This cover encloses a tube mixer's drive and electrics and carries its controls. Spills should stay on top. Budget: one large mould, 2,000 covers a year.

Datum: centre of the base plate's top face (414 × 250 mm), y to the rear; positions x/y in mm.

- Standoffs: M4 studs 8 mm long, ±196/±110, shoulders at z 80.
- Deck, between z 83 and 105: a 56 mm holder at 0/0 and 25 mm supports at ±110/±76 pass through, circling at 1.8 mm radius. Posts at ±175/0 have rubber rings with necks 34 mm across, 3 mm long.
- Rear: mains box 164 mm wide, 62 mm high, back face at y 123, reached from outside.
- Panel, 28° off upright, centre y −137, z 51: overlay 406 × 72 × 0.3 mm, 6.5 mm higher; pane 112 × 38 × 1 mm, view 104 × 30 mm; 7 mm encoder bushes at ±102; board standoffs, M3, ±119/±17 and ±66/0.
- An apron closes the nose underneath.

Wiped with 70% ethanol. Bench space: 520 × 320 mm.

A single moulding in flame-retardant ABS, with a 3 mm wall, takes all these openings. Its resistance to ethanol is to be tested.

The mould opens vertically. Side and rear walls lean in by 1.5°, and the nose and the rear notch are open at the bottom, so only the sloped panel needs a slide. The panel's recesses flare by 30°, 2° more than its tilt, so that a slide moving level comes free. Shaft and screw holes are drilled afterwards, square to the panel; the overlay covers the sunk screw heads.

Deck holes of 68 and 46 mm leave 4.2 mm round the circling holder and 8.7 mm round the supports. Each has a curb 2 mm high, which keeps a small spill on the deck. The posts' holes rely on their rings.

The notch is 163 mm wide at its foot and reaches up to z 59, slightly less than the mains box, which therefore covers it. Bosses 10 mm long hold threaded inserts for the standoffs, and ribs tie them to the side walls.

The part in CadQuery (millimetres):

```python
"""Housing. Here z = 0 is the bench, 27 mm below the base plate's top face."""

import math
import cadquery as cq

FOOT_H = 15
BASE_L, BASE_W, BASE_T, BASE_R = 414, 250, 12, 2
BASE_TOP = FOOT_H + BASE_T
HOUSING_L, HOUSING_W, RIM_Z, DECK_Z, WALL = 421, 257, 26, 120, 3
DRAFT = 1.5  # side and rear walls lean in
BROW_Y, NOSE_Z, PANEL_TILT = -115, 44, 28
LIP_Z, SLIDE_TAPER = 48.5, PANEL_TILT + 2  # where the inside of the nose turns plumb; taper of the panel's recesses
BROW_R, NOSE_R, EDGE_R, BASE_GAP = 6, 8, 4, 0.8
CONTROL_Z, CONTROL_X = 78, 102
OVERLAY_L, OVERLAY_W, OVERLAY_T, OVERLAY_R, OVERLAY_UP = 406, 72, 0.3, 6, 6.5
WINDOW_L, WINDOW_W = 104, 30
PANE_L, PANE_W, PANE_T, PANE_R, SHAFT_HOLE, RECESS_GAP = 112, 38, 1, 2, 8, 0.5
COLUMN_HOLE, RING_HOLE = 46, 34
HOLDER_HOLE, CURB_W, CURB_H, GATE_D, GATE_Y = 68, 2.5, 2, 6, -37.5  # curbs keep spills on the deck out of its holes; the middle one takes the sprue
RIB_T, RIB_H, RIB_Y = 1.8, 4, 42  # under the deck
BOSS_D = 10
BOSS_H = 10
BOSS_X = 196
BOSS_Y = 110
INSERT_D = 5
NOTCH_L, NOTCH_Z, NOTCH_R, NOTCH_DRAFT = 163, 86, 3, 4  # the rear wall is open where the mains box stands
BOARD_SINK = 6.8
BOARD_SCREWS = [(side * x, y) for side in (-1, 1) for x, y in ((119, -17), (119, 17), (66, 0))]
COLUMN_X = 110
COLUMN_Y = 76
POST_X = 175
CLEAR = {3: 3.4, 4: 4.5, 5: 5.5, 8: 9, 12: 13.5}  # clearance holes


def tan(angle):
    return math.tan(math.radians(angle))


def corners(x, y):
    return [(-x, -y), (x, -y), (x, y), (-x, y)]


def panel_y(z):
    return BROW_Y - (DECK_Z - z) * tan(PANEL_TILT)


PANEL = cq.Plane((0, panel_y(CONTROL_Z), CONTROL_Z), (1, 0, 0), (0, -1, tan(PANEL_TILT)))
BOSSES = corners(BOSS_X, BOSS_Y)
COLUMNS = corners(COLUMN_X, COLUMN_Y)
POSTS, CONTROLS = [(-POST_X, 0), (POST_X, 0)], [(-CONTROL_X, 0), (CONTROL_X, 0)]


def housing_form(inset=0):
    """The housing as a solid: its outside, or with the wall as inset the room in it."""
    lean = (DECK_Z - RIM_Z) * tan(DRAFT)
    chin_y, tip_y, tip_z = -HOUSING_W / 2, panel_y(NOSE_Z), NOSE_Z
    below_y, below_z = 2 * chin_y - tip_y, 2 * RIM_Z - tip_z
    if inset:  # the nose is open underneath, where the apron closes it
        tip_y, tip_z = panel_y(LIP_Z), LIP_Z
        below_y = tip_y - (LIP_Z - below_z) * tan(DRAFT)
    side = (
        cq.Workplane("YZ", origin=(-HOUSING_L, 0, 0))
        .polyline([
            (below_y, below_z),
            (HOUSING_W / 2 + (RIM_Z - below_z) * tan(DRAFT), below_z),
            (HOUSING_W / 2 - lean, DECK_Z),
            (BROW_Y, DECK_Z),
            (tip_y, tip_z),
        ])
        .close()
    )
    if inset:
        side = side.offset2D(-inset, "intersection")
    form = (
        side.extrude(2 * HOUSING_L)
        .edges("|X").edges(cq.selectors.NearestToPointSelector((0, tip_y, tip_z))).fillet(NOSE_R - inset)
        .edges("|X").edges(">Z").edges("<Y").fillet(BROW_R - inset)
        .edges("|X").edges(">Z").edges(">Y").fillet(EDGE_R + 1 - inset)
    )

    def half_length(z):
        return HOUSING_L / 2 - (z - RIM_Z) * tan(DRAFT) - inset / math.cos(math.radians(DRAFT))

    top = 2 * DECK_Z
    ends = (
        cq.Workplane("XZ", origin=(0, HOUSING_W, 0))
        .polyline([(-half_length(0), 0), (half_length(0), 0), (half_length(top), top), (-half_length(top), top)])
        .close()
        .extrude(2 * HOUSING_W)
    )
    form = (
        form.intersect(ends)
        .faces("<X or >X").edges()
        .filter(lambda e: e.Center().z > RIM_Z - 1)
        .fillet(EDGE_R - inset)
    )
    above_rim = cq.Workplane("XY", origin=(0, 0, RIM_Z)).box(
        2 * HOUSING_L, 2 * HOUSING_W, 2 * DECK_Z, centered=(True, True, False)
    )
    form = form.intersect(above_rim)
    if inset:  # the rim reaches down over the edge of the base
        form = form.union(
            cq.Workplane("XY", origin=(0, 0, RIM_Z))
            .rect(BASE_L + 2 * BASE_GAP, BASE_W + 2 * BASE_GAP)
            .extrude(BASE_TOP + BASE_GAP - RIM_Z)
            .edges("|Z").fillet(BASE_R)
        )
    return form


def notch_form():
    half_top = NOTCH_L / 2 - (NOTCH_Z - RIM_Z) * tan(NOTCH_DRAFT)
    return (
        cq.Workplane("XZ", origin=(0, HOUSING_W / 2 + 2 * WALL, 0))
        .polyline([(-NOTCH_L / 2, RIM_Z), (NOTCH_L / 2, RIM_Z), (half_top, NOTCH_Z), (-half_top, NOTCH_Z)])
        .close()
        .extrude(4 * WALL)
        .edges("|Y").edges(">Z").fillet(NOTCH_R)
    )


drilled = True

housing = housing_form().cut(housing_form(WALL))

ceiling = cq.Plane((0, 0, DECK_Z - WALL), (1, 0, 0), (0, 0, 1))
# ribs run into the side walls
span = HOUSING_L - 2 * (DECK_Z - RIM_Z) * tan(DRAFT) - WALL
housing = housing.union(
    cq.Workplane(ceiling)
    .pushPoints([(0, -RIB_Y), (0, RIB_Y)]).rect(span, RIB_T)
    .pushPoints(corners((BOSS_X + span / 2) / 2, BOSS_Y)).rect(span / 2 - BOSS_X, RIB_T)
    .extrude(-RIB_H, taper=1)
)
housing = housing.union(
    cq.Workplane(ceiling).pushPoints(BOSSES).circle(BOSS_D / 2 + 0.2).extrude(-BOSS_H, taper=1)
)
housing = housing.cut(
    cq.Workplane(ceiling).pushPoints(BOSSES).circle(INSERT_D / 2).extrude(-BOSS_H)
)

curbs = (
    cq.Sketch()
    .circle(HOLDER_HOLE / 2 + CURB_W)
    .push([(0, GATE_Y)]).circle(GATE_D / 2)
    .push(COLUMNS).circle(COLUMN_HOLE / 2 + CURB_W)
    .reset()
    .clean()
)
housing = housing.union(
    cq.Workplane("XY", origin=(0, 0, DECK_Z)).placeSketch(curbs).extrude(CURB_H, taper=2)
)
housing = housing.cut(
    cq.Workplane(ceiling)
    .circle(HOLDER_HOLE / 2)
    .pushPoints(COLUMNS).circle(COLUMN_HOLE / 2)
    .extrude(WALL + CURB_H, taper=-2)
)
housing = housing.cut(
    cq.Workplane(ceiling).pushPoints(POSTS).circle(RING_HOLE / 2).extrude(WALL)
)
housing = housing.cut(notch_form())

for up, length, width, radius, deep in (
    (OVERLAY_UP, OVERLAY_L + 2 * RECESS_GAP, OVERLAY_W + 2 * RECESS_GAP, OVERLAY_R, OVERLAY_T),
    (0, PANE_L + 2 * RECESS_GAP, PANE_W + 2 * RECESS_GAP, PANE_R, OVERLAY_T + PANE_T),
    (0, WINDOW_L, WINDOW_W, 1, WALL),
):
    recess = cq.Sketch().push([(0, up)]).rect(length, width).reset().vertices().fillet(radius).reset()
    housing = housing.cut(
        cq.Workplane(PANEL).workplane(offset=-deep).placeSketch(recess).extrude(deep, taper=-SLIDE_TAPER)
    )

if drilled:
    overlay_seat = cq.Workplane(PANEL).workplane(offset=-OVERLAY_T)
    housing = housing.copyWorkplane(overlay_seat).pushPoints(CONTROLS).hole(SHAFT_HOLE, WALL)
    housing = housing.copyWorkplane(overlay_seat).pushPoints(BOARD_SCREWS).cskHole(CLEAR[3], BOARD_SINK, 90, WALL)

result = housing
```
